This cover closes the gearbox of a robot's side brush and carries the motor. Datum: brush axis at the case's underside; x toward the motor, z up.

- Case: rim at z 15, round-ended, radius 15 about x 0 and x 39, wall about 1.7. Screws 2.2 x 6.5 at x 21, y ±11.2.
- Motor: above z 16.8, shaft down at x 39; nose 6.4 x 1.5; M2 holes at y ±8. Screws are 4 long and may enter by 2.
- Brush shaft: acetal, its upper journal 6.9 across at z 12, ending at z 14.8. It turns at 167 rpm and needs a bearing here.
- Gear pins, 2 across, at x 15 and 27, end at z 14.6 and 15.4. Gear tops are at z 10 and 13.5.
- A circuit board's edge stands at x 54, z 16.5 to 18.1.

Peak brush torque is 0.06 N m. Dusty; 200,000 a year.

An acetal shaft has to run directly in this piece, so it is moulded in nylon, which makes a good plain bearing against acetal and saves a bush.

The plate is 1.8 thick and follows the case's outline 0.1 inside it. Its round end would reach x 53.9 and touch the board as the nylon takes up moisture, so it is cut flat at x 53. A lip 1 deep centres the cover in the case and keeps dust out.

A collar with a 7.1 bore hangs 3 below the plate and guides the shaft. Two more bosses reach down to 0.2 above the gears. Their blind 2.06 holes take the pins with 0.4 of end room.

The plate alone would let the motor's screws in by 2.2. Pads 0.5 deep under it bring the seat to 2.3, so they enter by 1.7. A round hole centres the motor by its nose.

The model, in build123d:

```python
"""Brush case cover."""

from functools import cache
from math import atan2, degrees, hypot
from build123d import *

THIN = 1.6
DRAFT = 1
RIB_DRAFT = 0.6
LEAD_IN = 0.4
SMALL_CLEAR = 2.6
SMALL_BOSS = 4.8
PIN_SLIP = 2.06
PIN_END_PLAY = 0.4
RIM_R = 150
MODULE = 0.5
PINION_TEETH = 12
CLUSTER_TEETH = 36
BRUSH_GEAR_TEETH = 48
GEAR_W = 3
LEVEL = 3.5
END_PLAY = 0.4
GEAR_BOSS_D = 4.4
STAGE = MODULE * (PINION_TEETH + CLUSTER_TEETH) / 2
BRUSH_STAGE = MODULE * (PINION_TEETH + BRUSH_GEAR_TEETH) / 2
MOTOR_NOSE_D = 6.4
CASE_WALL = 1.8
MOTOR_SEAT_T = 2.3
BRUSH_X = 94
BRUSH_CASE_R = 15
BRUSH_CASE_H = 15
BRUSH_LEVEL = 3.5
BRUSH_SHAFT_D = 8
BRUSH_COVER_SCREWS = [(21, -11.2), (21, 11.2)]
BRUSH_PINS = (0.6, 1.4)
BRUSH_PIN_L = 14
SMALL_MOTOR_HOLES = 16
BRUSH_MOTOR_S = BRUSH_STAGE + 2 * STAGE
BOARD_W = 80
BOARD_ROOM = 1  # between its edges and the brush drives' nylon covers, which swell


def discs(d, *at):
    with BuildSketch() as sketch:
        with Locations(*at or [(0, 0)]):
            Circle(d / 2)
    return sketch.sketch


def plates(w, h, r, *at):
    with BuildSketch() as sketch:
        with Locations(*at or [(0, 0)]):
            RectangleRounded(w, h, r) if r else Rectangle(w, h)
    return sketch.sketch


def span(x0, x1, y0, y1, r=0):
    return plates(abs(x1 - x0), abs(y1 - y0), r, ((x0 + x1) / 2, (y0 + y1) / 2))


def bar(a, b, width):
    """A bar with round ends, from centre to centre."""
    with BuildSketch() as sketch:
        with Locations(((a[0] + b[0]) / 2, (a[1] + b[1]) / 2)):
            SlotCenterToCenter(hypot(b[0] - a[0], b[1] - a[1]), width, rotation=degrees(atan2(b[1] - a[1], b[0] - a[0])))
    return sketch.sketch


def gather(*sketches, less=(), within=None):
    """Sketches joined into one, less others, and clipped."""
    with BuildSketch() as sketch:
        for each in sketches:
            add(each)
        for each in less:
            add(each, mode=Mode.SUBTRACT)
        if within:
            add(within, mode=Mode.INTERSECT)
    return sketch.sketch


def ring(outer_d, inner_d, *at):
    return gather(discs(outer_d, *at), less=[discs(inner_d, *at)])


def pad(sketch, z0, z1, draft=DRAFT, mode=Mode.ADD):
    """Extrudes a plan sketch from z0 to z1; it narrows toward z1."""
    return extrude(Pos(0, 0, z0) * sketch, amount=abs(z1 - z0), dir=(0, 0, 1 if z1 > z0 else -1), taper=draft, mode=mode)


def pocket(sketch, z0, z1, draft=DRAFT):
    return pad(sketch, z0, z1, draft, Mode.SUBTRACT)


def lead_in(d, z, way, *at):
    """Chamfers the mouths of round holes that start at z and run up (way 1) or down (-1)."""
    pocket(discs(d + 2 * LEAD_IN, *at), z, z + way * (LEAD_IN + 0.1), 45)


BRUSH_AXES = [(BRUSH_STAGE + k * STAGE, 0) for k in range(2)]
BRUSH_GEAR_TOPS = [BRUSH_LEVEL + (k + 1) * LEVEL + GEAR_W for k in range(2)]


def brush_case_plan(grow=0):
    return bar((0, 0), (BRUSH_MOTOR_S, 0), 2 * (BRUSH_CASE_R + grow))


@cache
def make_brush_case_cover():
    motor, top = (BRUSH_MOTOR_S, 0), BRUSH_CASE_H + CASE_WALL
    with BuildPart() as cover:
        beside_board = span(-RIM_R, BRUSH_X - BOARD_W / 2 - BOARD_ROOM, -RIM_R, RIM_R)
        pad(gather(brush_case_plan(-0.1), within=beside_board), BRUSH_CASE_H, top, 0)
        lip = gather(brush_case_plan(-THIN - 0.2), less=[brush_case_plan(-THIN - 1.2), discs(SMALL_BOSS + 0.4, *BRUSH_COVER_SCREWS)])
        pad(lip, BRUSH_CASE_H, BRUSH_CASE_H - 1, 0)
        pad(ring(BRUSH_SHAFT_D + 2.2, BRUSH_SHAFT_D - 0.9), BRUSH_CASE_H, BRUSH_CASE_H - 3, 0)
        lead_in(BRUSH_SHAFT_D - 0.9, BRUSH_CASE_H - 3, 1)
        for at, gear_top, pin_z in zip(BRUSH_AXES, BRUSH_GEAR_TOPS, BRUSH_PINS):
            pad(discs(GEAR_BOSS_D, at), BRUSH_CASE_H, gear_top + END_PLAY / 2, RIB_DRAFT)
            pocket(discs(PIN_SLIP, at), gear_top, pin_z + BRUSH_PIN_L + PIN_END_PLAY, 0)
            lead_in(PIN_SLIP, gear_top + END_PLAY / 2, 1, at)
        motor_screws = [(BRUSH_MOTOR_S, side * SMALL_MOTOR_HOLES / 2) for side in (1, -1)]
        pad(discs(SMALL_BOSS, *motor_screws), BRUSH_CASE_H, top - MOTOR_SEAT_T, 0)
        pocket(gather(discs(MOTOR_NOSE_D + 0.1, motor), discs(2.4, *motor_screws), discs(SMALL_CLEAR, *BRUSH_COVER_SCREWS)), top - MOTOR_SEAT_T, top, 0)
        lead_in(MOTOR_NOSE_D + 0.1, top, -1, motor)
    return cover.part


result = make_brush_case_cover()
```
